Two joints of an industrial robot are driven by servo motors through AT5 toothed belts, 16 mm wide. One pulley design should serve both motors. Heights are from the motor's face, in mm.

- Motor shaft: 19 across, 35 long, with a flat 0.6 deep on the last 14.
- Belt: centred at 18.5. The driven pulleys have 49 and 48 teeth and must turn 1.53 and 1.5 times slower than the motor.
- Side rims: two separate rings, bore 40.00, 1.2 thick, to be pressed on against the ends of the teeth.
- Peak torque 7.4 N m, reversing, at up to 6,000 rpm.
- It must come off again for a motor change, without a puller.
- 2,000 pieces a year.

The two ratios both give 32 teeth, which makes 49.7 mm over the teeth. At 7.4 N m the belt pulls with 7.4 / 0.0255 = 290 N.

Toothed bar is the quick way to such teeth: a length of 6061-T6 is sawn off, turned, tapped and anodised. Bar has no rims, so a seat of 40.07 mm is turned at each end of the teeth for the pressed rings. The teeth are 18 mm long and leave the belt 1 mm on either side.

A hub carries on beyond the outer ring to 35.5 mm, just past the end of the shaft. It is turned to 39.4 mm there, so the ring slides over it and grips only on its seat. The seat is 0.07 mm larger than the ring's bore, and a sharp outer edge would shave that bore as the ring is pressed on. This edge therefore has a 0.3 mm chamfer, like the one on the inner ring's seat. Two M5 set screws at right angles sit at 31.5 mm, clear of belt and rings. One bears on the shaft's flat, and loosening both frees the pulley.

The model, in FreeCAD:

```python
"""Large motor pulley."""

import math
import FreeCAD as App
import Part
from FreeCAD import Vector

RING_PRESS = 0.07
EDGE = 0.3
RING_T, SET_SCREW_ANGLES = 1.2, (0, -90)
MOTOR_TEETH = 32
BELT_PITCH, BELT_WIDTH = 5, 16
FLOOR, DEPTH, TIP = 2.6, 1.2, 0.5     # AT5: floor width, depth, radius of the tips

bore, middle, hub, hub_end = 19, 18.5, 40, 35.5
screw, screw_pitch, screw_z = 5, 0.8, 31.5
od = round(MOTOR_TEETH * BELT_PITCH / math.pi - 1.22, 2)
low, high = middle - BELT_WIDTH / 2 - 1, middle + BELT_WIDTH / 2 + 1


def outline(corners):
    """A polygon of corners (x, y) or (x, y, radius)."""
    points = [Vector(c[0], c[1], 0) for c in corners]
    stretches = []
    for k, corner in enumerate(corners):
        point = points[k]
        if len(corner) == 2:
            stretches.append([point])
            continue
        a = (point - points[k - 1]).normalize()
        b = (points[(k + 1) % len(points)] - point).normalize()
        r = corner[2]
        leg = r * math.tan(a.getAngle(b) / 2)
        inward = (b - a).normalize()
        stretches.append([point - a * leg, point + inward * (math.hypot(r, leg) - r), point + b * leg])
    edges = []
    for this, following in zip(stretches, stretches[1:] + stretches[:1]):
        if len(this) == 3:
            edges.append(Part.Arc(*this).toShape())
        edges.append(Part.LineSegment(this[-1], following[0]).toShape())
    return Part.Face(Part.Wire(edges))


def section():
    """Corners (x, y, radius) of the toothed bar: 50 degree grooves, on whose floors the belt's teeth seat."""
    r = od / 2
    mouth = FLOOR / 2 + DEPTH * math.tan(math.radians(25))
    x_mouth = math.sqrt(r * r - mouth * mouth)
    groove = [(x_mouth, -mouth, TIP), (r - DEPTH, -FLOOR / 2), (r - DEPTH, FLOOR / 2), (x_mouth, mouth, TIP)]
    corners = []
    for k in range(MOTOR_TEETH):
        a = 2 * math.pi * (k + 0.5) / MOTOR_TEETH
        for x, y, *radius in groove:
            corners.append((x * math.cos(a) - y * math.sin(a), x * math.sin(a) + y * math.cos(a), *radius))
    return corners


# Turned blank, with seats for two guide rings
start = low - RING_T
seat, tips, neck, inner = (hub + RING_PRESS) / 2, od / 2, (hub - 0.6) / 2, bore / 2
profile = [
    (seat - EDGE, start), (seat, start + EDGE), (seat, low),
    (tips - EDGE, low), (tips, low + EDGE), (tips, high - EDGE), (tips - EDGE, high),
    (seat, high), (seat, high + RING_T - EDGE), (seat - EDGE, high + RING_T),
    (neck, high + RING_T), (neck, hub_end - EDGE), (neck - EDGE, hub_end),
    (inner + EDGE, hub_end), (inner, hub_end - EDGE), (inner, start + EDGE), (inner + EDGE, start),
]
points = [Vector(r, 0, z) for r, z in profile]
blank = Part.Face(Part.makePolygon(points + points[:1])).revolve(Vector(0, 0, 0), Vector(0, 0, 1), 360)

# Gaps between the teeth
bar = outline(section()).extrude(Vector(0, 0, high - low))
bar.translate(Vector(0, 0, low))
gaps = Part.makeCylinder(od / 2 + 1, high - low, Vector(0, 0, low)).cut(bar)
pulley = blank.cut(gaps)

# Set screws, through to the bore
for angle in SET_SCREW_ANGLES:
    out = Vector(math.cos(math.radians(angle)), math.sin(math.radians(angle)), 0)
    depth = hub / 2 - bore / 2 + 3 * screw_pitch
    pulley = pulley.cut(Part.makeCylinder(screw / 2, depth, out * (hub / 2) + Vector(0, 0, screw_z), out * -1))

result = pulley
Part.show(result)
```
